- Plugs the far end of a hollow silicone actuator. While that actuator is being cast, the same part holds the end of the rod that carries its cores.
- Datum: the outer face of the actuator's end wall, on the rod's axis, z outward.
- The wall is 3 mm thick and is cast round this part, which must not reach into the chamber behind.
- The rod is 2.5 mm across, straight at this end, and comes from inside along the axis. It is drawn out afterwards, which leaves an air passage.
- Some actuators get a cloth cap, whose inside stands 6.4 mm beyond the wall on the axis and curves back to both sides at a radius of 9.5 mm.
- Air pressure in the passage: 2.0 bar at most.
- The part flexes with the actuator and lies over a fingertip.
- 150 are needed a year.

The rod needs a firm seat during the pour, and the hole that it leaves must end blind. A separate plug does both. It is made of the actuator's own silicone, pressed in a small cup and laid in the larger mould fresh, so that the casting cures onto it.

It is 9 mm across and sits 1.5 mm deep in the 3 mm wall, which leaves 1.5 mm of wall behind it. The rod enters a socket 2.5 mm wide and 3 mm deep. Beyond that, 3.9 mm of solid silicone closes the passage.

The air pushes on the socket with only 0.2 N/mm² × 4.9 mm² = 1 N, against a bonded ring of about 59 mm² on the rear face alone.

Outside it stands 5.4 mm proud, with a 2 mm radius where cloth may rub. It stays 1.0 mm short of the cap on the axis, and about 0.5 mm at the sides of the rounded edge, where the cap curves in.

CAD program (OpenSCAD, mm):

```openscad
// Nose.

$fn = 96;

PASSAGE_D = 2.5;
NOSE_D = 9;
NOSE_L = 5.4;
NOSE_R = 2;
NOSE_SUNK = 1.5;
NOSE_SOCKET = 3;  // the nose is cast first; its socket carries the far end of the core's rod
eps = 0.01;

module nose_profile() {
    translate([0, -NOSE_SUNK])
        square([NOSE_D / 2, NOSE_SUNK + NOSE_L - NOSE_R]);
    translate([0, -NOSE_SUNK])
        square([NOSE_D / 2 - NOSE_R, NOSE_SUNK + NOSE_L]);
    translate([NOSE_D / 2 - NOSE_R, NOSE_L - NOSE_R])
        circle(NOSE_R);
}

difference() {
    rotate_extrude()
        nose_profile();
    translate([0, 0, -NOSE_SUNK - eps])
        cylinder(d = PASSAGE_D, h = NOSE_SOCKET + eps);
}
```
